The electronics bay at the nose of our spraying drone is a plastic tub with a removable cover, and the joint between them must keep out a washing jet (IP65). Please design the seal.

The tub's rim is flat and 3 mm wide. Taking the middle of its rear edge as datum, with x to the right and y forward, the outside corners of the right half are (163, 0), (163, 214), (143, 225) and (64, 284) mm; the left half mirrors it. In the rear edge two beams pass below the rim, and the gaps above them are filled with sealant struck off level.

The cover has a 1.7 mm wide rib that follows the rim, starting 0.8 mm in from its outside. Closed, the rib stops 2.1 mm above the rim. The cover comes off for service, so the seal must recover. Volume: 2,000 a year.

A rib that stops 2.1 mm above the rim suits 3 mm foam: it is squeezed by 0.9 mm, or 30 %. That closes small steps where the sealant meets the plastic, and the light cover can still be drawn down by a few screws. The foam must be closed-cell EPDM sponge: open-cell foam squeezed this little would let the jet through, and EPDM springs back when the cover comes off.

I die cut it as one closed ring, so there is no butt joint to leak. The ring follows the rim's corners and is 4 mm wide, 0.5 mm over the 3 mm rim on each side. If it is laid half a millimetre off, the whole rim is still covered and the rib still lands on foam.

The section is plain and flat. The rib makes the pressure line, so the foam needs no bead of its own.

The model, in CadQuery:

```python
"""Front gasket. It lies on z = 0; forward is -y, and the middle of the rim's rear edge is at (0, -218)."""

import cadquery as cq

WALL = 3
BAY = 218
FRONT_RIM = [(64, -502), (143, -443), (163, -432), (163, -BAY)]
RIM_FOAM = 3


def whole(half):
    """A symmetric outline, anticlockwise, from its right half."""
    return [*half, *[(-x, y) for x, y in reversed(half)]]


def shrunk(outline, by):
    """An anticlockwise outline with each side moved inward."""
    corners = []
    for a, b, c in zip(outline[-1:] + outline[:-1], outline, outline[1:] + outline[:1]):
        m, n = (cq.Vector(p[1] - q[1], q[0] - p[0]).normalized() for p, q in ((a, b), (b, c)))
        corners.append((cq.Vector(b) + (m + n) * (by / (1 + m.dot(n)))).toTuple()[:2])
    return corners


rim = FRONT_RIM

seal = (
    cq.Workplane("XY")
    .polyline(shrunk(whole(rim), -0.5))
    .close()
    .polyline(shrunk(whole(rim), WALL + 0.5))
    .close()
    .extrude(RIM_FOAM)
)

result = seal
```
